Design the gear that drives one crank of a robot reducer. Three work round one pinion, so 6,000 are needed a year.

- Pinion: 24 teeth, module 1.5, 20°, 9 mm wide, each tooth 0.05 mm thin, at 54 mm centres. The gear turns at half its speed.
- Crank: involute spline, 24 teeth, module 0.7, 20°, 18 mm outside. A sleeve and a circlip leave 8 mm between them.
- All three gears must mesh alike on cranks that point the same way, in whatever spline position they are fitted. The fitter needs a mark to set them by.
- Tooth force: 1.1 kN in a shock. The pinion turns at up to 2,430 rpm, in grease.
- The output turns 40 times slower than the crank. Spur teeth may add 0.3 arcminute of backlash there, and the spline 0.15.

Half speed from 24 teeth gives 48, and with module 1.5 that fits the 54 mm centres exactly. The gear fills the 8 mm between sleeve and circlip.

It is turned from 16MnCr5, splined and hobbed, then case hardened and ground on both faces. The teeth stay as hobbed. Each is 0.05 mm thin, as are the pinion's, and 0.1 mm at 36 mm radius, divided by 40, is 0.24 arcminute at the output. The spline's 0.01 mm of play adds 0.10.

Timing rests on one 5 mm hole at 25 mm radius. It lies in line with both a spline groove and a tooth gap, and both cuts are clocked from it. Since there are exactly two gear teeth to each spline tooth, the teeth come out the same in every position on the crank. The hole is also the fitter's mark. The tooth ends are chamfered by 0.4 mm.

The part in build123d (millimetres):

```python
"""Spur gear."""

from math import acos, cos, degrees, hypot, pi, radians, sin, tan
from build123d import *

EDGE = 0.5
MODULE = 1.5
GEAR_TEETH = 48
BACKLASH = 0.05
PRESSURE_ANGLE = 20
GEAR_W = 8
TIMING_HOLE_D, TIMING_HOLE_R = 5, 25  # in line with a spline groove and a tooth gap
SPLINE_TEETH = GEAR_TEETH // 2  # two gear teeth to each, so the gear is in time in every position on its crank
SPLINE_MODULE, SPLINE_D, SPLINE_PLAY, SPLINE_TIP_GAP = 0.7, 18, 0.01, 0.15  # gears and cranks are paired to a push fit
GEAR_TIMING = 180 / GEAR_TEETH  # a gap of each gear faces the pinion


def polar(radius, angle):
    return radius * cos(radians(angle)), radius * sin(radians(angle))


TIMING_POINT = polar(TIMING_HOLE_R, 90 - GEAR_TIMING)


def chamfered(corners):
    """An outline of (diameter, z) corners; a third number chamfers that corner, and a fourth makes the chamfer's second leg differ."""
    outline = []
    for k, (d, z, *size) in enumerate(corners):
        if not size:
            outline.append((d, z))
            continue
        for leg, (d2, z2, *_) in ((size[0], corners[k - 1]), (size[-1], corners[(k + 1) % len(corners)])):
            share = leg / hypot((d2 - d) / 2, z2 - z)
            outline.append((d + (d2 - d) * share, z + (z2 - z) * share))
    return outline


def half_section(corners):
    """The sketch of a turned shape, from (diameter, z) corners."""
    with BuildSketch(Plane.XZ) as sketch:
        with BuildLine():
            Polyline([(d / 2, z) for d, z in chamfered(corners)], close=True)
        make_face()
    return sketch.sketch


def tooth_flank(module, teeth, thinner, inner_r, outer_r, steps=4):
    """(radius, angle from the tooth's middle) along an involute flank."""
    alpha = radians(PRESSURE_ANGLE)
    base_r = module * teeth / 2 * cos(alpha)
    at_base = (pi / 2 - thinner / module) / teeth + tan(alpha) - alpha
    radii = [inner_r + (outer_r - inner_r) * k / steps for k in range(steps + 1)]
    rolls = [acos(min(base_r / r, 1)) for r in radii]
    return [(r, degrees(at_base - tan(roll) + roll)) for r, roll in zip(radii, rolls)]


def gear_outline(module, teeth, tip_d, thinner=0):
    """Involute teeth with rounded roots, one tooth on +x."""
    pitch_r, step = module * teeth / 2, 360 / teeth
    flank = tooth_flank(module, teeth, thinner, pitch_r - 0.85 * module, tip_d / 2)
    with BuildSketch() as sketch:
        with BuildLine():
            for k in range(teeth):
                rising = [polar(r, k * step - angle) for r, angle in flank]
                falling = [polar(r, k * step + angle) for r, angle in reversed(flank)]
                Spline(rising)
                RadiusArc(rising[-1], falling[0], -tip_d / 2)
                Spline(falling)
                ThreePointArc(falling[-1], polar(pitch_r - 1.25 * module, (k + 0.5) * step), polar(flank[0][0], (k + 1) * step - flank[0][1]))
        make_face()
    return sketch.sketch


SPLINE_BORE = SPLINE_MODULE * (SPLINE_TEETH - 1.5)
GEAR_D = MODULE * (GEAR_TEETH + 2)


def spline_bore_outline():
    """The gear's inner spline, timed to its teeth."""
    flank = tooth_flank(SPLINE_MODULE, SPLINE_TEETH, -SPLINE_PLAY, SPLINE_BORE / 2, SPLINE_D / 2 + SPLINE_TIP_GAP, 3)
    groove = [(r, -angle) for r, angle in flank] + flank[::-1]
    return [polar(r, k * 360 / SPLINE_TEETH + angle - GEAR_TIMING) for k in range(SPLINE_TEETH) for r, angle in groove]


with BuildPart() as gear:
    extrude(gear_outline(MODULE, GEAR_TEETH, GEAR_D, BACKLASH), GEAR_W, dir=(0, 0, 1))
    revolve(half_section([(0, 0), (GEAR_D + 0.2, 0, EDGE), (GEAR_D + 0.2, GEAR_W, EDGE), (0, GEAR_W)]), Axis.Z, mode=Mode.INTERSECT)  # tooth ends
    with BuildSketch():
        Polygon(spline_bore_outline(), align=None)
        with Locations(TIMING_POINT):
            Circle(TIMING_HOLE_D / 2)
    extrude(amount=GEAR_W, mode=Mode.SUBTRACT)

result = gear.part
```
